- Lever by which a pushrod turns the right aileron of a small drone.
- Datum: a point on the aileron's flat upper face, 11 mm behind the hinge. The hinge is swept 23° from square to the flight direction, outer end forward.
- The rod runs fore and aft. Its ball is carried by an M2 stud through the lever, 31 mm ahead of the datum and 27 mm up; the ball's centre stands 4 mm off the lever's side.
- Two 2.2 mm screws, 17 mm apart along the hinge and centred on the datum, go into a plate under the aileron.
- Travel: 20° each way.
- Rod force: 50 N at most, with the servo stalled at the end of its travel; about a third of that lasting.
- The aileron is soft wood.
- 300 a year.

The rod runs with the flight, but the screws follow a hinge swept by 23°. So the blade stands fore and aft, and the base under it is turned by 23°. The base is 24 × 18 mm and 1.8 mm thick, to spread the load over soft wood.

PETG printed solid, on its base, suits such a shape at this volume; the leaning blade needs support. Its eye is 2.2 mm for the M2 stud.

Fore and aft the blade is deep: at its foot 50 N × 25 mm on a 5 × 14.6 mm section gives 7 MPa. Sideways is worse, because the ball stands 5.25 mm off the blade's middle. Where the blade is down to 2.5 mm near the eye, 50 × 5.25 / (7.6 × 2.5² / 6) is about 33 MPa. That is high for a print, though it occurs only at stall, and calls for a pull test. Towards the foot the blade thickens to 5 mm.

The model, in CadQuery:

```python
"""Right horn."""

import cadquery as cq

SWEEP = 23
HORN_REACH = 31
HORN_H = 27
HORN_BASE_L = 24
HORN_BASE_W = 18
HORN_BASE_T = 1.8
HORN_T = 2.5
HORN_ROOT_T = 5
HORN_PITCH = 17
M2_CLEAR = 2.2
TAPPING_CLEAR = 2.5


def both(half):
    """A symmetric outline from its right half."""
    return [*half, *((-x, y) for x, y in reversed(half))]


skew = SWEEP
reach = HORN_REACH
height = HORN_H
eye = M2_CLEAR

boss = cq.Workplane("YZ").center(reach, height).circle(3.6).extrude(HORN_ROOT_T, both=True)
bore = cq.Workplane("YZ").center(reach, height).circle(eye / 2).extrude(HORN_ROOT_T, both=True)
plan = (
    cq.Workplane("XY")
    .polyline(both(((HORN_ROOT_T / 2, -9), (HORN_ROOT_T / 2, 12), (HORN_T / 2, reach - 4), (HORN_T / 2, reach + 5))))
    .close()
    .extrude(2 * height)
)
arm = (
    cq.Workplane("YZ")
    .polyline([(-7, 1), (7, 1), (reach + 1.8, height - 3), (reach - 2, height + 2.9), (-4.5, 7)])
    .close()
    .extrude(HORN_ROOT_T, both=True)
    .union(boss)
    .cut(bore)
    .intersect(plan)
)

base = (
    cq.Workplane("XY")
    .polyline(both(((HORN_BASE_L / 2 - 4, HORN_BASE_W / 2), (HORN_BASE_L / 2, 2), (HORN_BASE_L / 2, -3), (HORN_BASE_L / 2 - 6, -HORN_BASE_W / 2))))
    .close()
    .extrude(HORN_BASE_T)
    .edges("|Z")
    .fillet(3)
    .faces(">Z")
    .workplane(origin=(0, 0, 0))
    .rarray(HORN_PITCH, 1, 2, 1)
    .hole(TAPPING_CLEAR)
    .rotate((0, 0, 0), (0, 0, 1), skew)
)

result = arm.union(base)
```
